- Gathers six leads where they leave a servo motor's casting for a power connector that swivels through 270°. Held on the swivel's axis, they twist little, and they stay off the metal edge.
- Seat in the casting, from the connector's face down: Ø19, 3 deep, then a Ø15 hole.
- The connector closes the seat from above.
- Leads: three of 1.6, one of 2.0, two of 1.3; about Ø6 when gathered.
- It must stay put while the leads are threaded, before the connector is on.
- Warm motor interior; water is sealed off elsewhere.
- 20,000 a year.

The leads need a soft collar, not a seal, so a plain disc is enough. It is cut from 3 mm silicone sheet with a steel-rule die, which costs little and needs no mould. Silicone stays soft in a warm motor.

The sheet's thickness fills the seat's depth, and the disc ends flush under the connector. The outside is 19.4 mm in a 19 mm seat; that 0.4 mm of squeeze keeps it there while the wires are pulled through. The step down to the 15 mm hole supports it from below.

The 6 mm hole is central and matches the gathered bundle, so the leads start their way up on the swivel's own axis.

The part in FreeCAD (millimetres):

```python
"""Power grommet. z = 0 is its underside, on the seat's step; the connector's face is at z = 3."""

import FreeCAD as App
import Part
from FreeCAD import Vector

GROMMET_SEAT = 19
GROMMET_GRIP = 0.4
GROMMET_T = 3
POWER_BUNDLE = 6


def tube(inner_r, outer_r, start, end):
    base = Vector(0, 0, start)
    return Part.makeCylinder(outer_r, end - start, base).cut(Part.makeCylinder(inner_r, end - start, base))


bundle = POWER_BUNDLE

result = tube(bundle / 2, (GROMMET_SEAT + GROMMET_GRIP) / 2, 0, GROMMET_T)
Part.show(result)
```
